This is the visible first segment of a prosthetic index or ring finger, 1,000 a year, joining the knuckle to a middle joint 34 mm ahead. It straddles frame ears 10.1 mm wide on a 2.49 mm knuckle pin, and at the middle joint it holds another 2.49 mm pin and takes an end segment 7.7 mm wide that folds about 80° toward the palm. Inside it a lever and two links need a width of 7.1 mm; the lever pushes with up to 800 N on a 2.5 mm cross dowel, 12 mm long, placed 12.7 mm ahead of the knuckle and 5.8 mm toward the palm, and when the finger is knocked shut the segment folds on while the lever stays, its end reaching 14.3 mm from the knuckle. The 7 mm wide nut that draws the lever then enters the segment from the palm side, to about 10.5 mm ahead of the knuckle.

The lever and links need a hollow finger, and the outside is curved and on show. Investment casting in A356 gives both at once; milling from solid would take a set-up for every opening. Only the forks and pin holes are cut afterwards.

The channel is 7.1 mm wide. Its roof rises by 0.8 mm toward the knuckle, under the crowned back. A window 5.8 mm wide, ending 14 mm from the knuckle, lets the lever out through the back when the finger is pushed shut. The palm side is open at the root, and cut away at the far end for the folding end segment.

Cheeks 1.4 mm thick straddle the frame, and ears 1.45 mm thick hold the middle pin. The cross dowel's 800 N spreads over about 2.4 mm of wall on each side, or roughly 65 MPa, so the casting is solution-treated and aged.

The model, in FreeCAD:

```python
"""Medium first segment."""

import math

import FreeCAD as App
import Part
from FreeCAD import Vector

PLAY = 0.05  # beside each running face
RUN = 0.04  # on the diameter of a running fit
JOINT_PIN = 2.5
SEAT_FIT = 0.01  # the seat of an m6 dowel or a bearing is so much under its size
JOINT_RUN = JOINT_PIN + RUN
LEAD_IN = 0.3  # at the mouth of each pin hole, on the +x side
PIN_HEAD_D = 3.4
FINGER_TRAVEL = 78
CORE_HALF, LINK_T = 2.45, 1.0
CHANNEL_HALF = CORE_HALF + LINK_T + 2 * PLAY
EAR_HALF = CHANNEL_HALF + 1.5
ANCHOR_PIN, CURL_PIN, LEVER_PIN = (4.5, 3.4), (3.7, -4.2), (12.7, -5.8)
LEVER_PIN_FACE = 6.4
CHEEK_HALF, KNUCKLE_SLOT_Y, MID_EAR_HALF, MID_EAR, MID_SHOULDER = 6.5, 8.7, 5.4, 3.0, 3.6
CHANNEL_Z, BACK_WINDOW, PALM_WINDOW, PALM_MOUTH = (-7.2, 3.9), (2.9, 14.0), (2.8, 18.0), (CHANNEL_HALF + 0.35, 12.6)
FIRST_CROWN, FIRST_HOLLOW, FIRST_FULL, CHANNEL_RISE = 13.0, 0.1, 3.8, 0.8  # radius of the back; a facet's depth over its slope; the belly's fullness; the roof is so much higher at the root
SPRING_CHEEK_HALF = CORE_HALF + 1.4
MID_FORK_HALF = SPRING_CHEEK_HALF + 2 * PLAY  # between the ears of the middle joint


def turned(point, degrees, about=(0, 0)):
    c, s = math.cos(math.radians(degrees)), math.sin(math.radians(degrees))
    return (about[0] + c * point[0] - s * point[1], about[1] + s * point[0] + c * point[1])


def bearing_of(a, b):
    return math.degrees(math.atan2(b[1] - a[1], b[0] - a[0]))


def belt(*circles):
    """The face inside a belt laid anticlockwise round circles (x, y, r); a negative r is a hollow, 0 a corner."""
    ways = [bearing_of(a, b) - math.degrees(math.acos((a[2] - b[2]) / math.dist(a[:2], b[:2]))) for a, b in zip(circles, circles[1:] + circles[:1])]
    on = lambda c, way: Vector(*turned((c[2], 0), way, c), 0)
    edges = []
    for k, c in enumerate(circles):
        sweep = (ways[k] - ways[k - 1]) % 360 - 360 * (c[2] < 0)
        if c[2]:
            edges.append(Part.Arc(on(c, ways[k - 1]), on(c, ways[k - 1] + sweep / 2), on(c, ways[k])).toShape())
        edges.append(Part.LineSegment(on(c, ways[k]), on(circles[(k + 1) % len(circles)], ways[k])).toShape())
    return Part.Face(Part.Wire(edges))


def rounded_box(x0, x1, y0, y1, r):
    return belt((x1 - r, y0 + r, r), (x1 - r, y1 - r, r), (x0 + r, y1 - r, r), (x0 + r, y0 + r, r))


def across(face, half):
    """A side profile (y, z) drawn across the digit, from -half to half."""
    face.Placement = App.Placement(Vector(-half, 0, 0), App.Rotation(Vector(1, 1, 1), 120))
    return face.extrude(Vector(2 * half, 0, 0))


def upright(face, z0, z1):
    return face.translated(Vector(0, 0, z0)).extrude(Vector(0, 0, z1 - z0))


def pin_hole(at, d, half):
    """Across a piece from its face at x = half."""
    r, way = d / 2, Vector(-1, 0, 0)
    lead_in = Part.makeCone(r + LEAD_IN + 1, r, LEAD_IN + 1, Vector(half + 1, *at), way)
    bore = Part.makeCylinder(r, 2 * half + 2 - LEAD_IN, Vector(half - LEAD_IN, *at), way)
    return lead_in.fuse(bore)


def between(rows, at):
    """The row at that place, on curves through the rows that never overshoot them."""
    rates = [[(v - u) / (b[0] - a[0]) for u, v in zip(a, b)] for a, b in zip(rows, rows[1:])]
    slopes = [rates[0], *([2 * p * q / (p + q) if p * q > 0 else 0 for p, q in zip(a, b)] for a, b in zip(rates, rates[1:])), rates[-1]]
    k = min(max(sum(r[0] <= at for r in rows) - 1, 0), len(rows) - 2)
    h = rows[k + 1][0] - rows[k][0]
    t = (at - rows[k][0]) / h
    return [(1 + 2 * t) * (1 - t) ** 2 * a + t * (1 - t) ** 2 * h * p + t * t * (3 - 2 * t) * b + t * t * (t - 1) * h * q for a, b, p, q in zip(rows[k], rows[k + 1], slopes[k], slopes[k + 1])]


def steps(a, b, count):
    return [a + (b - a) * k / count for k in range(count + 1)]


def oval_point(half, high, full, degrees):
    """A point of an oval whose fullness is 2 for an ellipse and more toward a square."""
    c, s = math.cos(math.radians(degrees)), math.sin(math.radians(degrees))
    r = (abs(c) ** full + abs(s) ** full) ** (-1 / full)
    return half * r * c, high * r * s


def meeting(a, ra, b, rb, side):
    """Where two circles cross."""
    d = math.dist(a, b)
    return turned((ra, 0), bearing_of(a, b) + side * math.degrees(math.acos((ra * ra + d * d - rb * rb) / (2 * ra * d))), a)


def link_length(pivot, pin, anchor):
    return round(math.dist((pivot[0] + pin[0], pivot[1] + pin[1]), anchor), 1)


def curled(bend, pivot, pin, anchor):
    """A digit bent so far at its root: where the crossed link's pin lies, and how far the outer joint has bent."""
    joint = turned(pivot, -bend)
    at = meeting(joint, math.hypot(*pin), anchor, link_length(pivot, pin, anchor), 1)
    return at, (bearing_of((0, 0), pin) - bearing_of(joint, at) - bend + 180) % 360 - 180


def first_rows(length):
    """y, half width, z0, z1, half width of the back between the facets"""
    return [(-6, 7.2, -8.6, 6.3, 5.9), (5, 7.5, -9.2, 6.5, 5.8), (0.45 * length, 6.9, -9.2, 6.2, 4.1), (length - 11, 6.5, -8.9, 5.8, 4.4), (length - 6, 6.7, -8.8, 5.5, 5.3), (length - 3, 5.9, -8.2, 4.9, 5.0)]


def first_section(y, half, z0, z1, back):
    """A crowned back between two hollow facets, which run out at the parting over a full belly."""
    edge, hollow = z1 - back**2 / (2 * FIRST_CROWN), FIRST_HOLLOW * (half - back)
    facets = [Part.Arc(Vector(hand * half, y, 0), Vector(hand * ((half + back) / 2 - hollow), y, edge / 2), Vector(hand * back, y, edge)).toShape() for hand in (1, -1)]
    points = [Vector(x, y, z) for x, z in (oval_point(half, -z0, FIRST_FULL, a) for a in range(180, 361, 15))]
    crown = Part.Arc(Vector(back, y, edge), Vector(0, y, z1), Vector(-back, y, edge)).toShape()
    belly = Part.BSplineCurve()
    belly.interpolate(Points=points, Parameters=[float(k) for k in range(len(points))], InitialTangent=Vector(0, 0, -1), FinalTangent=Vector(0, 0, 1))
    return Part.Wire([facets[0], crown, facets[1], belly.toShape()])


def first_outside(length):
    """The first segment before its channel is cored."""
    shoulder = length - MID_SHOULDER
    first = Part.makeLoft([first_section(*between(first_rows(length), y)) for y in steps(-6, length - 3, 18)], True, False, False, 8)
    side = belt((0, 0, 3.8), (10.5, -11, 0), (length - 15, -11, 0), (shoulder, -2.2, 0), (shoulder, 8, 0), (4.5, 8, 0))
    first = first.common(across(side, 10))
    first = first.fuse(across(belt((length, 0, MID_EAR), (shoulder - 3.4, 0, MID_EAR)), MID_EAR_HALF)).removeSplitter()
    for hand in (1, -1):  # flats under the knuckle pin's head and screw
        x = sorted((hand * CHEEK_HALF, hand * 15))
        first = first.cut(upright(rounded_box(*x, -10, 4.2, 2.1), -12, 12))
    first = first.cut(upright(rounded_box(-EAR_HALF - PLAY, EAR_HALF + PLAY, -10, KNUCKLE_SLOT_Y, 2.1), -12, 12))
    first = first.cut(upright(rounded_box(-MID_FORK_HALF, MID_FORK_HALF, shoulder - 0.8, length + 9, 1.6), -12, 12))
    first = first.cut(upright(rounded_box(-BACK_WINDOW[0], BACK_WINDOW[0], 0, BACK_WINDOW[1], 0.6), 0, 12))  # passes the lever when the finger is pushed shut
    first = first.cut(upright(rounded_box(-PALM_MOUTH[0], PALM_MOUTH[0], 0, PALM_MOUTH[1], 0.6), -12, CHANNEL_Z[0] + 1.2))  # passes the nut when the finger is pushed shut
    first = first.cut(upright(rounded_box(-PALM_WINDOW[0], PALM_WINDOW[0], 0, PALM_WINDOW[1] - (39 - length) / 2.5, 1.5), -12, -1))
    y, z = turned(CURL_PIN, -curled(FINGER_TRAVEL, (length, 0), CURL_PIN, ANCHOR_PIN)[1] - 4, (length, 0))
    return first.cut(across(belt((y, z, PIN_HEAD_D / 2 + 0.3), (y, z - 6, PIN_HEAD_D / 2 + 0.4)), 10))  # room for the heads of the pin that ties the links to the end segment


def first_channel(length):
    rows = [(-20, CHANNEL_RISE), (KNUCKLE_SLOT_Y + 1, CHANNEL_RISE), (length - 12, 0), (length - MID_SHOULDER, 0)]
    sections = []
    for y, rise in rows:
        face = rounded_box(-CHANNEL_HALF, CHANNEL_HALF, CHANNEL_Z[0], CHANNEL_Z[1] + rise, 0.5)
        face.Placement = App.Placement(Vector(0, y, 0), App.Rotation(Vector(1, 0, 0), 90))
        sections.append(face.OuterWire)
    return Part.makeLoft(sections, True, True)


length = 34

first = first_outside(length)
first = first.cut(first_channel(length))
for hole in (pin_hole((0, 0), JOINT_RUN, CHEEK_HALF), pin_hole((length, 0), JOINT_PIN, MID_EAR_HALF), pin_hole(LEVER_PIN, JOINT_PIN - SEAT_FIT, LEVER_PIN_FACE)):
    first = first.cut(hole)

result = first.removeSplitter()
Part.show(result)
```
